Eight leads rise from each 10 kV winding to the cover of an oil-filled transformer. They must be held in a row, clear of an earthed steel clamp. 1,500 a year.

Datum: middle of the lead row; inboard is toward the clamp.

- Leads are 4.8 across their covering and run upright, at ±11, ±33, ±55 and ±120.
- The clamp's flange lies above and ends 28 inboard. It has M8 bolts 45 inboard, at ±75. Its inner bend begins 62 inboard.
- A cap closes the row from outside with two M6 nylon screws at ±88, which reach 13 in.
- Leads stay 20 or more from earthed metal.
- Oil up to 100 °C, shaking in a short circuit, 75 kV impulse.

Nothing metallic may come near the leads, and the piece must stay stiff in hot oil and hold a thread. Phenolic laminate does all three, and at this number it is simply routed from 15 mm board.

It is a bar 264 long and 59 deep, bolted flat under the flange. It stops 3 mm short of the clamp's bend, so it lies flush. Its outer edge carries the leads 28 beyond the steel, which leaves 25.6 to their covering.

The eight grooves are half holes of 4.8. They are drilled whole before the edge is cut, which gives clean half-rounds. The cap closes the other half.

The M6 threads are 15 deep and lie in the wide gaps between the tap leads and the outer ones, with 4.5 mm of board above and below. Two 9 mm holes take the M8 bolts, whose axes are 49 from the nearest lead.

CAD program (CadQuery, mm):

```python
"""Cleat."""

import cadquery as cq

SIDES = (-1, 1)
CLEAR = {3: 3.4, 5: 5.5, 6: 6.6, 8: 9, 10: 11, 12: 13.5, 16: 17.5, 30: 31}
PITCH = {3: 0.5, 5: 0.8, 6: 1, 8: 1.25, 10: 1.5, 12: 1.75}
TAP_ROOM, DRILL_POINT = 3, 0.3  # a blind hole is drilled so many pitches beyond its thread; its point, in diameters
FLANGE_HOLE_Y = 122
FLANGE_FLAT_Y = 108
TAP_POSITIONS = 5
TAP_PITCH = 22
TAP_XS = [TAP_PITCH * (k - TAP_POSITIONS / 2) for k in range(TAP_POSITIONS + 1)]
LEAD_D = 4.8
TAP_LEAD_Y = 167
LINE_LEAD_X = 120
CLEAT_L = 264
CLEAT_T = 15
CLEAT_BOLT_PITCH = 150
CLEAT_SCREW_PITCH = 176
CLEAT_GROOVE_XS = [-LINE_LEAD_X, *TAP_XS, LINE_LEAD_X]
CLEAT_SCREW_XS, CLEAT_TAP_DEPTH = (-CLEAT_SCREW_PITCH / 2, CLEAT_SCREW_PITCH / 2), 15


def tapped_hole(d, depth):
    """What drill and tap take out below y = 0."""
    core, floor = d - PITCH[d], -depth - TAP_ROOM * PITCH[d]
    return (
        cq.Workplane("XY")
        .polyline([(0, 0), (0, floor - DRILL_POINT * core), (core / 2, floor), (core / 2, -depth), (d / 2, -depth), (d / 2, 0)])
        .close()
        .revolve(360, (0, 0, 0), (0, 1, 0))
    )


def cleat_half(width):
    """A jaw from y = 0 to -width, grooved for a coil's finish, its six taps and its start."""
    return (
        cq.Workplane("XY")
        .box(CLEAT_L, width, CLEAT_T, centered=(True, False, True))
        .translate((0, -width, 0))
        .pushPoints([(x, 0) for x in CLEAT_GROOVE_XS])
        .circle(LEAD_D / 2)
        .extrude(CLEAT_T, both=True, combine="cut")
    )


cleat = cleat_half(TAP_LEAD_Y - FLANGE_FLAT_Y)
hole = tapped_hole(6, CLEAT_TAP_DEPTH)
for x in CLEAT_SCREW_XS:
    cleat = cleat.cut(hole.translate((x, 0, 0)))
cleat = (
    cleat.pushPoints([(side * CLEAT_BOLT_PITCH / 2, FLANGE_HOLE_Y - TAP_LEAD_Y) for side in SIDES])
    .circle(CLEAR[8] / 2)
    .extrude(CLEAT_T, both=True, combine="cut")
)

result = cleat
```
